A pool robot's wheels need soft tyres that grip wet tile and keep hard parts off the pool's walls. z runs outward from the tyre's inner face.
- Rolling diameter: 72 mm, in an arch of 40 mm radius.
- Wheel rim: 57 mm at z 1.5, 56.4 mm at z 12.9, then a cone to 38.6 mm at z 20.4.
- The rim has five keys, 2.4 mm wide and 1 mm high, from z 1.5 to 11.5.
- The wheel's hub plug reaches z 26.8, and must never be what touches the wall.
- If one wheel alone holds a stalled robot, the tread pulls with 67 N.
- An owner must be able to change it by hand, without glue.
- Chlorinated water, sun; 120,000 a year.

To go on by hand and still grip its rim, the tyre has to stretch. I mould it in thermoplastic elastomer with a 55.6 mm bore, 2.5% under the rim.

Friction alone could slip when wet, so five closed pockets take the rim's keys. At 67 N on the tread they share 67 x 36 / 28.5 = 85 N, 17 N each. Because the pockets are closed, the keys also stop the tyre walking off sideways. The soft material lets them strip off the mould's core.

Forty ribs, 3.2 mm wide and 3 mm high, make the tread and leave room for water and grit between them. Stretched over the rim, the tread stands about 0.6 mm further out, so one moulded at 72 mm would roll at 73.2. I mould it 70.8 mm across, and on the wheel it rolls at 72. They fade out over the shoulder. From there the body follows the rim's cone inward and ends in a ring, 45 mm across, that stands out to z 28, 1.2 mm past the hub plug. A ring to z 27 would stand only 0.2 mm past it, less than a soft moulding of this size can vary, and the plug might still touch the wall.

The part in CadQuery (millimetres):

```python
"""Tyre."""

import math
import cadquery as cq

DRAFT = 1  # degrees
WHEEL_R = 36
WHEEL_WIDE = 27
TREAD_RIBS = 40
RIM_R = 28.5
TYRE_LIP, TYRE_KEYS = 1.5, 5


def tyre_keys(by):
    """Ribs on the wheel's rim; they snap into closed pockets of the tyre."""
    inner, outer = RIM_R - 1.5, RIM_R + 1 + by
    return (
        cq.Workplane("XY", origin=(0, 0, TYRE_LIP))
        .polarArray((inner + outer) / 2, 0, 360, TYRE_KEYS)
        .rect(outer - inner, 2 * (1.2 + by))
        .extrude(11.5 + by - TYRE_LIP, taper=DRAFT)
    )


def make_tyre():
    """Ribbed tread, a cone, and a ring that fends off the wall; it is stretched 2.5% over the rim."""
    body = WHEEL_R - 3.8
    tread_r = WHEEL_R - 0.6  # as moulded; the stretch over the rim lifts it to WHEEL_R
    end = WHEEL_WIDE + 1  # the ring's end, 1.2 past the wheel's hub plug
    root = RIM_R + 1

    tyre = (
        cq.Workplane("XZ")
        .polyline([
            (RIM_R - 0.7, 0), (body + 0.2, 0), (body, 15.5), (24, 22.5),
            (22.5, end), (19.6, end), (19.3, 20.5), (RIM_R - 1, 13.5),
        ])
        .close()
        .revolve(360, (0, 0, 0), (0, 1, 0))
    )

    # tread up to 15, shoulder above it
    rib = (
        cq.Workplane("XY")
        .moveTo((root + tread_r) / 2, 0)
        .rect(tread_r - root, 3.2)
        .workplane(offset=15)
        .moveTo((root + tread_r - 0.2) / 2, 0)
        .rect(tread_r - 0.2 - root, 2.8)
        .workplane(offset=5.6)
        .moveTo(RIM_R - 1.75, 0)
        .rect(4.5, 2)
        .loft(ruled=True)
        .val()
    )
    ribs = (
        cq.Workplane("XY")
        .polarArray(0, 0, 360, TREAD_RIBS)
        .eachpoint(lambda loc: rib.moved(loc))
    )
    return tyre.union(ribs).cut(tyre_keys(0.1))


result = make_tyre()
```
